- Lining of a small slipping clutch, which protects a robot's arm drive when a child pulls the arm.
- One lining is glued to each side of a steel disc, whose own bore of 12.3 mm sits on the shaft. The steel faces outside them are 33 mm across.
- A 12 mm shaft passes through the middle and turns against the lining when the clutch slips.
- A disc spring presses the stack with 840 N. The clutch should slip near 5 N m; a nut trims the spring.
- Slips are short and slow, a few a day, dry, with no oil. The grip should not change much after weeks at rest.
- At most 2 mm thick, to leave the nut its thread.
- Needed: 1,200 a year.

The torque and the spring settle the friction that I need. A ring of 33 mm outside and 12.4 mm inside has a mean friction radius of 12.1 mm. Two faces then ask for 5 / (2 × 840 × 0.0121) = 0.25. Dry phenolic laminate on steel lies in that region, and the nut takes up the scatter; the slipping torque is to be set on each clutch.

Using the steel faces' full 33 mm keeps the pressure low, 840 / 735 = 1.1 MPa, so wear is slight. The bore clears the shaft by 0.2 mm all round. The disc can shift by 0.15 mm on the shaft, so the lining has to be glued on within 0.05 mm of the disc's centre to stay clear; a stepped pin, 12.28 mm in the disc and 12.38 mm in the lining, holds it within 0.02 mm while the glue sets.

Sheet of 1 mm is enough for a lining that is pressed flat on both sides, and leaves the nut its thread. The laser cuts the rings from sheet without a tool.

The part in CadQuery (millimetres):

```python
"""Friction washer."""

import cadquery as cq

TAIL_D = 12
CLUTCH_D = 33
FRICTION_T = 1

result = (
    cq.Workplane("XY")
    .circle(CLUTCH_D / 2)
    .circle((TAIL_D + 0.4) / 2)
    .extrude(FRICTION_T)
)
```
